A plastic gripper hub is held to a robot by M5 × 20 screws with 8.5 mm heads, put in from below and tightened to 2 N m, and this part keeps their preload off the plastic. Measured from the shoulder in the hub on which it stops, a 7.5 mm bore runs 14.7 mm up to the robot's flange face; below the shoulder the hole is 9.8 mm wide, and the screw needs about 4.5 mm of thread in the robot. The gripper is rinsed daily, and 1,200 pieces are needed a year.

At 2 N m the screw pulls with about 2 / (0.2 × 0.005) = 2,000 N, for years, and plastic would creep under that. A metal tube has to take it from head to robot. Stainless 303 turns easily and stands the rinsing.

The tube is 7.4 mm outside, which leaves 0.1 mm in the bore for adhesive, and 5.3 mm inside to clear the screw. That is 21 mm² of steel, so 95 MPa. The upper end has no chamfer, which would take away bearing area. Its length of 14.7 mm brings it flush with the flange face, and that is the dimension to hold closely.

A flange of 9.4 mm by 0.8 mm catches the hub's shoulder and so carries the hub. It fits the 9.8 mm hole and gives the screw head a full seat. The grip is 15.5 mm, which leaves 4.5 mm of thread.

The model, in OpenSCAD:

```openscad
// Flange sleeve. Carries an M5 flange screw's preload through the plastic; its end is left square, to bear on the robot

$fn = 96;

BOSS_H = 2.2;
SLEEVE_SEAT_D = 7.5;
SLEEVE_FLOOR = 12.5;
SLEEVE_BORE = 5.3;
SLEEVE_FLANGE_D = 9.4;
SLEEVE_FLANGE_H = 0.8;
BOND_PLAY = 0.1;
SLEEVE_D = SLEEVE_SEAT_D - BOND_PLAY;
SLEEVE_L = SLEEVE_FLOOR + BOSS_H;
eps = 0.01;

module sleeve() {
    difference() {
        union() {
            translate([0, 0, -SLEEVE_FLANGE_H])
                cylinder(d = SLEEVE_D, h = SLEEVE_FLANGE_H + SLEEVE_L);
            translate([0, 0, -SLEEVE_FLANGE_H])
                cylinder(d = SLEEVE_FLANGE_D, h = SLEEVE_FLANGE_H);
        }
        translate([0, 0, -SLEEVE_FLANGE_H - eps])
            cylinder(d = SLEEVE_BORE, h = SLEEVE_FLANGE_H + SLEEVE_L + 2 * eps);
    }
}

sleeve();
```
